Design the cross pin that holds the last link of a hoist's load chain in its anchor, and that comes out when the chain is changed. The anchor is a fork 20 mm wide with 9 mm holes and a 7.8 mm slot in the middle; the link has 7.1 mm wire and 9.3 mm between its sides, and pulls with 14.7 kN if the chain is run right out. The fork must not be pinched, the pin must not work loose in years of dust, damp and swinging, and as the fork can swing in between two plates 40 mm apart, where it floats 0.7 mm either way, everything must stay within 19.3 mm of the fork's middle; 3,000 a year.

A shouldered screw does this, with a washer under its nut: a thick shank for the chain, and a small thread that only keeps it in. The shank is 8.8 mm, close to the most that passes through the link's 9.3 mm opening.

In double shear it sees 14,700 / (2 x 60.8) = 121 MPa. Bending governs. With the link at mid-slot and the cheeks bearing at their centres, 13.9 mm apart, it is 14,700 x 13.9 / 4 / 66.9 = 760 MPa. That calls for hardened 42CrMo4. The form, a head and two diameters, is turned from bar, since 3,000 a year would not pay for heading tools and the step down to M5 is steep for them.

The shank is 20.2 mm long, so an M5 lock nut tightens against its shoulder and leaves the 20 mm fork free. But the nut alone does not keep the screw in: it is 8 mm across flats and 8.8 to 9.2 mm across corners, and can follow the shank out through the 9 mm hole. So an M5 washer 15 mm across and 1.2 mm thick goes between shoulder and nut; it overlaps the hole by some 3 mm all round, and must go back on at every change of chain. The 9 mm thread takes this washer and a 6.2 mm high nut with 1.6 mm to spare, and ends 19.2 mm from the middle, just inside the limit. The head is 12 mm across and 4 mm high, with a socket for a 5 mm key to hold it against the lock nut's drag.

CAD program (build123d, mm):

```python
"""Tail screw."""

from build123d import *

PLAY = 0.2
CHAIN_PIN_D = 9
ANCHOR_W = 20
TAIL_THREAD = 5


def turned(*points):
    """A half section of (radius, z) or (radius, z, fillet) points, revolved about Z."""
    with BuildPart() as part:
        with BuildSketch(Plane.XZ):
            add(rounded([(*point, 0)[:3] for point in points]))
        revolve(axis=Axis.Z)
    return part.part


def stepped(start, steps, ends=0.5):
    """Half section of a shaft with chamfered ends; each step is (diameter, z of its end), and a cone adds its diameter there."""
    points, z = [], start
    for d, end, *cone in steps:
        points, z = points + [(d / 2, z), ([d, *cone][-1] / 2, end)], end
    first, last = points[0][0], points[-1][0]
    return [(0, start), (first - ends, start), (first, start + ends), *dict.fromkeys(points[1:-1]), (last, z - ends), (last - ends, z), (0, z)]


def rounded(corners):
    """An outline from (x, y, radius) corners."""
    with BuildSketch() as outline:
        Polygon(*[c[:2] for c in corners], align=None)
        for x, y, radius in corners:
            if radius:
                fillet(outline.vertices().sort_by_distance((x, y, 0))[0], radius)
    return outline.sketch


PIN_SHANK, PIN_HEAD_H, PIN_KEY, PIN_SOCKET = CHAIN_PIN_D - PLAY, 4, 5, 2.5
TAIL_NUT_AT = -ANCHOR_W / 2 - PLAY  # the shoulder; a washer wider than the fork's hole goes on it before the nut
TAIL_SCREW = TAIL_NUT_AT - 9, [(TAIL_THREAD, TAIL_NUT_AT), (PIN_SHANK, ANCHOR_W / 2), (12, ANCHOR_W / 2 + PIN_HEAD_H)]


def headed_pin(tip, steps, socket):
    with BuildPart() as pin:
        add(turned(*stepped(tip, steps, ends=1)))
        if socket:
            with BuildSketch(Plane.XY.offset(steps[-1][1])):
                RegularPolygon(PIN_KEY / 2, 6, major_radius=False)  # for a key, against the lock nut
            extrude(amount=-PIN_SOCKET, mode=Mode.SUBTRACT)
    return pin.part


result = headed_pin(*TAIL_SCREW, socket=True)
```
